Please design the wheel-side half of a gearmotor housing. Origin: output axis in the joint plane, x toward the motor, z toward the wheel.

It bolts against a flange at z 9.5. The flange has an 11 mm hole on the axis, a 4.4 mm locating hole at x 11.25 and M3 holes at (20.5, ±8.75). The 5.4 mm output shaft turns here under 35 N at up to 200 rpm; its collar ends at z 7.75. A 2 mm steel gear pin at x 11.25 must be held tight, its end at z 10.4. The largest gear is 18.7 mm across, on the shaft.

The motor is 20 mm round, 15 over flats facing ±z, front at x 26, nose 6 mm. A strap 0.85 thick, its eye 5.4 × 5, catches at x 28.3, under the flange.

The other half brings 1.7 mm pegs, 2.5 long, at (−8.2, ±8.2), and 1.7 mm tapping screws at (23.2, ±5) reaching z 4.5. Yearly need: 16,000.

The hard points are the shaft bearing and the pin, both in a thin floor. The half is moulded in ABS with 1.3 mm walls, thinning round the motor to 1.1 mm, and to 0.95 mm over its flats.

A floor of 1.3 mm is too short a bearing for 35 N. An 8 mm collar lengthens it inward to z 7.85 and outward to 10.3, inside the flange's hole. Less its lead-in, the 5.55 mm bore bears over 2.15 mm, at 3 MPa. At 200 rpm the shaft rubs at 0.057 m/s, which makes 0.17 MPa·m/s. That is too much for dry ABS, so the bore must be greased at assembly, with a grease that is safe for ABS.

The locating pip, 4 mm across and 1.8 high, also solves the pin's seat. The bore runs up into it, so the seat is 2.2 mm deep instead of 1.3, and 0.9 mm of plastic closes the end. The bore is 1.97 mm for a press fit.

The largest gear clears the side walls by about 0.5 mm. The neck is stepped back 1 mm from the mounting face, so the strap lies below the flange, over a ramped hook. Holes for pegs and screws complete the joint.

The room's corners are rounded to 2.2 mm for the mould's sake. Behind the boss round each peg hole, a 1 mm corner would leave a closed slit 8.2 mm deep, 0.18 mm wide at the joint and 0.04 mm at the floor, and steel that thin would not last in the core. The 2.2 mm corner follows the outer one of 3.5 mm at the 1.3 mm wall and ends within the boss, so no slit is left.

The model, in FreeCAD:

```python
"""Outer gearcase. The half that lies against the flange. It holds the output shaft and the gear pin, and the train is built up in it."""

from math import radians, tan
import FreeCAD as App
import Part
from FreeCAD import Vector

SIDES = (-1, 1)
DRAFT, LEAD_IN = 0.5, 0.3
LEAN = tan(radians(DRAFT))
X_AXIS, Z_AXIS = Vector(1, 0, 0), Vector(0, 0, 1)


def left_and_right(*points):
    return [(x, side * y) for x, y in points for side in SIDES]


CASE_HALF_H, CASE_HALF_W, CASE_WALL, CASE_R = 11.25, 9.5, 1.3, 3.5
CASE_END, NECK_END, NECK_FLAT = 26, 37, 8.5
CASE_FLOOR = CASE_HALF_W - CASE_WALL
MOUNT_X, MOUNT_PITCH, MOUNT_D = 20.5, 17.5, 3.1
MOUNT_HOLES = left_and_right((MOUNT_X, MOUNT_PITCH / 2))
EAR_L, EAR_W, EAR_T, EAR_HOLE = 5, 5.5, 2.6, 2.6
PIP_D, PIP_H, COLLAR_D, COLLAR_H = 4, 1.8, 8, 0.8
HOOK_X, HOOK_L, HOOK_W, HOOK_H = 30, 3.4, 4, 0.85
CASE_PEGS, PEG_D, PEG_L = left_and_right((-8.2, 8.2)), 1.7, 2.5
CASE_SCREWS = left_and_right((23.2, 5))
CASE_SCREW_D = 1.7
SHAFT_D = 5.4
SHAFT_PLAY = 0.15
MODULE = 0.5
SPUR_STAGES = (((15, 8.7), (30, 16), 0.2), ((18, 10.2), (27, 14.4), 0.2), ((9, 5.8), (36, 18.7), 0.45))
PIN_X = MODULE * (SPUR_STAGES[0][0][0] + SPUR_STAGES[0][1][0]) / 2
PIN_SEAT = 1.97
PIN_END = 10.4
END_PLAY = 0.1
SECOND_Z = (-0.9, -0.6, 1.4, 5.2)  # hub, wheel, wheel top, pinion top
OUTPUT_Z = (SECOND_Z[3] + END_PLAY, 5.6, 7.6, 7.75)  # hub, wheel, wheel top, collar
MOTOR_D = 20
MOTOR_AF = 15
MOTOR_L = 25
NOSE_D = 6


def side_profile(points, width):
    """A prism with the given x, z outline, centred on y = 0."""
    outline = [Vector(x, -width / 2, z) for x, z in points]
    return Part.Face(Part.makePolygon(outline + outline[:1])).extrude(Vector(0, width, 0))


def drafted_box(x0, x1, half_y, height, r, turns):
    """A box on the joint face that narrows upward. The upright corners at the given turns (0 is +x +y) are rounded."""
    inset = height * LEAN
    box = Part.makeWedge(
        x0, 0, -half_y, -half_y + inset, x0 + inset,
        x1, height, half_y, half_y - inset, x1 - inset,
    ).rotated(Vector(0, 0, 0), X_AXIS, 90)
    for turn in turns:
        centre = Vector(x0 + r if turn in (90, 180) else x1 - r, half_y - r if turn < 180 else r - half_y, 0)
        corner = Part.makeBox(2 * r, 2 * r, height, centre).rotated(centre, Z_AXIS, turn)
        rounding = Part.makeCone(r, r - inset, height, centre, Z_AXIS, 90).rotated(centre, Z_AXIS, turn)
        box = box.cut(corner).fuse(rounding)
    return box.removeSplitter()


def post(d, z0, z1, draft=DRAFT):
    """A round boss or core pin that is d across at z0 and narrows toward z1."""
    height = abs(z1 - z0)
    way = Vector(0, 0, 1 if z1 > z0 else -1)
    return Part.makeCone(d / 2, d / 2 - height * tan(radians(draft)), height, Vector(0, 0, z0), way)


def lead_in(d, z, way, size=LEAD_IN):
    """The chamfer at the mouth of a bore that starts at z and runs up (1) or down (-1)."""
    return Part.makeCone(d / 2 + size, d / 2 - size, 2 * size, Vector(0, 0, z), Vector(0, 0, way))


def case_half():
    """What both halves of the gearbox share, standing on the joint face."""
    shell = drafted_box(-CASE_HALF_H, CASE_END, CASE_HALF_H, CASE_HALF_W, CASE_R, (90, 180))
    shell = shell.makeFillet(0.6, [e for e in shell.Edges if e.CenterOfMass.z > CASE_HALF_W - 0.01])

    # The corners follow the outer ones and end within the peg bosses, so no slit is left behind these.
    room = drafted_box(
        -CASE_HALF_H + CASE_WALL, CASE_END - CASE_WALL, CASE_HALF_H - CASE_WALL,
        CASE_FLOOR, CASE_R - CASE_WALL, (0, 90, 180, 270),
    )
    for at, d in ((CASE_PEGS, 3.9), (MOUNT_HOLES, 5.6), (CASE_SCREWS, 4.2)):
        for x, y in at:
            # The seam of each boss is turned outward, where it is buried.
            boss = post(d, CASE_FLOOR, 0).rotated(Vector(0, 0, 0), Z_AXIS, -90 if y > 0 else 90)
            room = room.cut(boss.translated(Vector(x, y, 0)))
    for x, y in left_and_right((CASE_END - 1.5, 8)):
        ends = []
        for z, inset in ((0, CASE_FLOOR * LEAN), (CASE_FLOOR, 0)):
            dx, dy = 7 / 2 - inset, 6 / 2 - inset
            ends.append(Part.makePolygon([
                Vector(x + i * dx, y + j * dy, z)
                for i, j in ((-1, -1), (1, -1), (1, 1), (-1, 1), (-1, -1))
            ]))
        room = room.cut(Part.makeLoft(ends, True, True))

    neck_start = CASE_END - 1
    neck = Part.makeCylinder(CASE_HALF_H - 0.1, NECK_END - neck_start + 1, Vector(neck_start, 0, 0), X_AXIS)
    neck = neck.common(side_profile([
        (neck_start, 0),
        (NECK_END, 0),
        (NECK_END - NECK_FLAT * LEAN, NECK_FLAT),
        (neck_start, NECK_FLAT),
    ], 4 * CASE_HALF_H))
    hook = [(0, 0), (HOOK_L, 0), (1, HOOK_H), (0, HOOK_H)]
    neck = neck.fuse(side_profile([(HOOK_X - HOOK_L / 2 + x, NECK_FLAT + z) for x, z in hook], HOOK_W))

    flat = (MOTOR_AF + 0.1) / 2
    motor_seat = Part.makeCylinder((MOTOR_D + 0.1) / 2, MOTOR_L + 1, Vector(CASE_END - 1, 0, 0), X_AXIS)
    motor_seat = motor_seat.common(side_profile([
        (CASE_END - flat * LEAN, -flat),
        (CASE_END + MOTOR_L, -flat),
        (CASE_END + MOTOR_L, flat),
        (CASE_END + flat * LEAN, flat),
    ], 2 * MOTOR_D))
    nose = Part.makeCylinder(
        NOSE_D / 2 + 0.02, 4 * CASE_WALL, Vector(CASE_END + 2 * CASE_WALL, 0, 0), Vector(-1, 0, 0)
    )
    motor_seat = motor_seat.fuse(nose)

    ear = Part.makeBox(2 * EAR_L, EAR_W, EAR_T / 2, Vector(-CASE_HALF_H - EAR_L, -EAR_W / 2, 0))
    ear = ear.makeFillet(1, [e for e in ear.Edges if e.BoundBox.ZLength > EAR_T / 4])
    ear = ear.cut(Part.makeCylinder(EAR_HOLE / 2, EAR_T / 2, Vector(-CASE_HALF_H - EAR_L / 2, 0, 0)))

    half = shell.fuse(neck).fuse(ear).removeSplitter()
    half = half.cut(room).cut(motor_seat)
    for x, y in MOUNT_HOLES:
        half = half.cut(post(MOUNT_D + 0.16, 0, CASE_HALF_W).translated(Vector(x, y, 0)))
    return half


collar_z = OUTPUT_Z[3] + END_PLAY
collar = Part.makeCylinder(COLLAR_D / 2, CASE_HALF_W + COLLAR_H - collar_z, Vector(0, 0, collar_z))
pip = Part.makeCylinder(PIP_D / 2, PIP_H, Vector(PIN_X, 0, CASE_HALF_W))
pip = pip.makeChamfer(LEAD_IN, [e for e in pip.Edges if e.CenterOfMass.z > CASE_HALF_W + PIP_H - 0.01])
case = case_half().fuse(collar).fuse(pip).removeSplitter()

case = case.cut(Part.makeCylinder((SHAFT_D + SHAFT_PLAY) / 2, 2 * CASE_HALF_W))
case = case.cut(lead_in(SHAFT_D + SHAFT_PLAY, collar_z, 1))
case = case.cut(Part.makeCylinder(PIN_SEAT / 2, PIN_END - CASE_FLOOR, Vector(PIN_X, 0, CASE_FLOOR)))
case = case.cut(lead_in(PIN_SEAT, CASE_FLOOR, 1).translated(Vector(PIN_X, 0, 0)))
for x, y in CASE_PEGS:
    case = case.cut(Part.makeCylinder(PEG_D / 2 + 0.06, PEG_L + 1, Vector(x, y, 0)))
for x, y in CASE_SCREWS:
    case = case.cut(Part.makeCylinder(0.4 * CASE_SCREW_D, 6.5, Vector(x, y, 0)))

result = case.removeSplitter()
Part.show(result)
```
